On our road bicycle two thin tubes rise from the rear axle to the top of the seat tube, one on each side. This piece closes the upper end of such a tube and passes its load into the side of the cast steel seat lug.

The datum is the tube's end, on its axis. The tube is steel, 14 mm outside and 12.2 mm inside. The lug has a round seat, 14 mm across, centred 10 mm beyond the datum; a groove of 7.15 mm radius runs through it parallel to the tube, 2.15 mm deep. The piece lies in that groove. Potholes push about 1,000 N along the tube. The joint is in plain view, is painted and must keep out water. Nothing limits the length beyond the lug. We need 4,000 a year.

A length of 14 mm round bar in S355 does the job, since it continues the tube's outside and fits the lug's groove as it is. It is brazed at both joints.

One end is turned down to a spigot of 11.9 mm, 10 mm long. That leaves 0.3 mm on the diameter for braze and sets the cap in line with the tube. The other end is sawn on a slant, with its face at 30 degrees to the axis. The long side, about 26 mm, lies against the lug and covers the whole seat, which ends at 17 mm; the outer side is only 2 mm long, so the cap tapers away neatly.

The groove gives about 140 mm² of brazed area, so 1,000 N makes 7 MPa of shear. The bar is solid and closes the tube. Sawing and one turning cut need no special tooling.

The part in OpenSCAD (millimetres):

```openscad
// Stay cap.

$fn = 96;

SEATSTAY = [14, 0.9];
BRAZE_GAP = 0.3;
SPIGOT = 10;

CAP_MITRE = 60;
CAP_LENGTH = 14;

reach = SEATSTAY[0];
rise = reach * tan(CAP_MITRE);

eps = 0.01;

module mitre() {
    rotate([90, 0, 0])
        linear_extrude(height = 2 * reach, center = true)
            polygon([
                [-reach, CAP_LENGTH + rise],
                [reach, CAP_LENGTH - rise],
                [reach, CAP_LENGTH + rise]
            ]);
}

module spigot() {
    translate([0, 0, -SPIGOT])
        cylinder(d = SEATSTAY[0] - 2 * SEATSTAY[1] - BRAZE_GAP, h = SPIGOT + eps);
}

union() {
    difference() {
        cylinder(d = SEATSTAY[0], h = 2 * CAP_LENGTH);
        mitre();
    }
    spigot();
}
```
